Cables cross from a robot's swinging forearm to its level wrist. Just past the pivot they need a hold on the wrist side, and so does an air coupling.

- Datum: the middle of a machined pad on the wrist, x forward, y up. The pad is 76 × 40 mm.
- It has M6 threads at (2, −8) and (26, 8).
- The wrist pivot is at (−285, 64). Its cap stands 2 mm prouder than the pad; keep 75 mm from the pivot's centre.
- Cable bundle: 25 mm thick, along x, middle at (−165, 55).
- Air coupling: 25 mm thick, along x, middle at (−40, 2).
- Each sits in a bought clip with one M6 × 8 screw, 22.5 mm above its middle, through a 2 mm tab.
- The forearm's swing tugs the bundle with up to 50 N.
- 600 a year, for indoor use.

Everything lies in one plane, so a flat plate with an arm toward the pivot is enough. It is 6 mm S235, laser-cut with 6 mm corners.

The arm reaches to x = −195, which still leaves 90 mm to the pivot's centre. Its narrowest part is 53 mm high, near x = −95. A 50 N tug across the plate at the clip gives 50 × 70 / 318 mm³ = 11 MPa there.

Two 6.6 mm holes match the pad. The clips' M6 threads are at (−165, 77.5) and (−40, 24.5), drilled and tapped after cutting. A plate of 6 mm uses the full 6 mm that each clip screw has left.

The outline also has an upright tab to y = 130 at its front end, which carries nothing. The plate is painted.

The model, in FreeCAD:

```python
"""Wrist bracket."""

import FreeCAD as App
import Part
from FreeCAD import Vector

CLEAR = {3: 3.4, 4: 4.5, 5: 5.5, 6: 6.6, 8: 9, 10: 11, 12: 13.5, 16: 17.5, 20: 22}
CLIP_LEG = 10
BRACKET_THICK = 6
WRIST_BRACKET, WRIST_CLIPS = [(-90, -25), (50, -25), (50, 130), (15, 130), (-20, 78), (-100, 78), (-195, 100), (-195, 25), (-90, 25)], [(25, -165, 55, 180), (25, -40, 2, 180)]
WRIST_PAD_SCREWS = [(2, -8), (26, 8)]


def plate(corners, radius, thick):
    """Sheet on z = 0 with rounded corners."""
    points = [Vector(x, y, 0) for x, y in corners]
    face = Part.Face(Part.makePolygon(points + points[:1]))
    piece = face.extrude(Vector(0, 0, thick))
    upright = [e for e in piece.Edges if e.BoundBox.ZLength > thick / 2]
    return piece.makeFillet(radius, upright)


def clip_place(clip):
    """A clip's screw, beside its bundle."""
    d, x, y, heading = clip
    turn = App.Rotation(Vector(0, 0, 1), heading - 90)
    return Vector(x, y, 0) + turn.multVec(Vector(d / 2 + CLIP_LEG, 0, 0))


def clip_holes(clips):
    return [Part.makeCylinder(6 / 2, BRACKET_THICK, clip_place(clip)) for clip in clips]


corners = WRIST_BRACKET
screws = WRIST_PAD_SCREWS
m = 6
clips = WRIST_CLIPS

screw_holes = [Part.makeCylinder(CLEAR[m] / 2, BRACKET_THICK, Vector(x, y, 0)) for x, y in screws]

result = plate(corners, 6, BRACKET_THICK).cut(screw_holes + clip_holes(clips))
Part.show(result)
```
